On a rail car's axle, a ball bearing sits on each side of the wheel. This part keeps wheel and bearing apart and passes side forces between them. Sizes along the shaft are from the wheel's middle.

- The wheel's hub face is at 35 mm; the bearing, a 6209, begins at 44 mm.
- The wheel's bore is 50 mm, with a 1 mm chamfer and a 14 mm keyway, so the hub face begins at 52 mm diameter.
- The shaft between them is 45.01 mm in diameter.
- The bearing's inner ring is 57.6 mm across outside. Only that ring may be touched, as the rest stands still.
- A fixed housing surrounds the place with a 76 mm bore.
- When the flange rubs on the rail, the side force is about 5 kN, a fifth of the wheel load.
- It is pushed on by hand at assembly.

Sixteen a year.

Hub face and bearing leave exactly 9 mm, so the part is a plain ring of that length. The outside is 56 mm: that backs the inner ring over nearly its full height, yet stays inside its 57.6 mm edge, so the ring cannot drag on anything that stands still. It also leaves 10 mm to the housing all round.

A bore of 45.2 mm slides over the shaft by hand. The section left is 858 mm², and 5 kN on it is only 6 N/mm². The hub touches the ring only between 52 and 55 mm diameter, less the keyway: about 230 mm², or 22 N/mm². That is still little for steel or cast iron, so strength does not set the size. I choose C45 because its end faces have to keep their length against a hardened bearing ring. The ring is turned and parted from bar, with 0.5 mm chamfers on all four edges to keep burrs off the faces.

The model, in build123d:

```python
"""Wheel spacer. z = 0 is its face on the wheel's hub, 35 mm from the wheel's middle; z points to the bearing."""

from build123d import *

WHEEL_BEARING = (45, 85, 19)  # 6209
SPACER_D = 56
SPACER_L = 9


def half_section(*corners):
    """The section of a turned piece, from its corners (diameter, z) or (diameter, z, chamfer)."""
    with BuildSketch(Plane.XZ) as section:
        Polygon(*[(d / 2, z) for d, z, *_ in corners], align=None)
        for d, z, *size in corners:
            if size:
                chamfer(section.vertices().sort_by_distance((d / 2, z, 0))[0], size[0])
    return section.sketch


bore = WHEEL_BEARING[0] + 0.2
with BuildPart() as spacer:
    revolve(half_section((bore, 0, 0.5), (SPACER_D, 0, 0.5), (SPACER_D, SPACER_L, 0.5), (bore, SPACER_L, 0.5)), Axis.Z)

result = spacer.part
```
